When the fitter releases the battery of a handheld splicer, this plunger pushes it out far enough to grip. Measure from the inner face of the bay's rear wall, forward positive.

The battery's rear face rests at +2 mm and must be pushed to +14 mm. Behind the wall is a 10 mm square pocket, 12 mm deep, with a 2.4 mm back, so its outer face is at -14.4 mm. A fixed guide tube, about 6 mm outside, runs through the pocket from -0.5 mm; its bore is 3.2 mm at the narrowest. A coil spring, 8 mm outside and 6.6 mm inside, surrounds the tube and pushes with 14 N when the battery is home and 5 N when it is out. A 1.9 mm E-clip, 0.5 mm thick, must stop the plunger against the pocket's outer face. Behind that face 20 mm are free. It must run dry for years. Quantity: 3,000 a year.

A plunger that slides dry in a plastic bore suits acetal. The stem is loaded only at the end of its stroke, where 5 N in the 1.9 mm clip groove is 1.8 MPa.

The head is 8 mm across, to cover the spring, and 2 mm thick. When the battery is home, the head just fills the 2 mm between it and the wall. When the head's face is at +14 mm, its back is at +12 mm. From there to the pocket's outer face is 26.4 mm, which is where the clip's groove begins. The groove is 1.9 mm across and 0.55 mm wide. With a short end behind it, the whole piece is 30 mm long. At home its tail stands 13.6 mm out of the pocket, inside the free room.

The stem has 0.2 mm of play in the narrow end of the bore. I mould it lying down, with the parting plane through its axis, so the head and the clip's groove both leave the mould without side cores.

The part in FreeCAD (millimetres):

```python
"""Ejector. When the catch is lifted, it pushes the pack out far enough to be gripped; z runs back from its head"""

import FreeCAD as App
import Part
from FreeCAD import Vector

WALL = 2.4
STEM_TOP = 15.2
CLIP_Z = 13.6
CLIP_GROOVE = (1.9, 0.55)
EJECT_STEM = 3
EJECT_HEAD = (8, 2)
EJECT_L = 24


def turned(*profile):
    """A round piece from its (radius, z) corners."""
    points = [Vector(r, 0, z) for r, z in profile]
    face = Part.Face(Part.makePolygon(points + points[:1]))
    return face.revolve(Vector(0, 0, 0), Vector(0, 0, 1), 360)


def clip_end(r, z):
    """The outline of a stem from its clip's groove at z to its end."""
    (groove, width), top = CLIP_GROOVE, z + STEM_TOP - CLIP_Z
    return (r, z), (groove / 2, z), (groove / 2, z + width), (r, z + width), (r, top - 0.25), (r - 0.25, top), (0, top)


head, thick = EJECT_HEAD

result = turned(
    (0, -thick),
    (head / 2 - 0.5, -thick),
    (head / 2, 0.5 - thick),
    (head / 2, 0),
    (EJECT_STEM / 2, 0),
    *clip_end(EJECT_STEM / 2, EJECT_L + WALL),
)
Part.show(result)
```
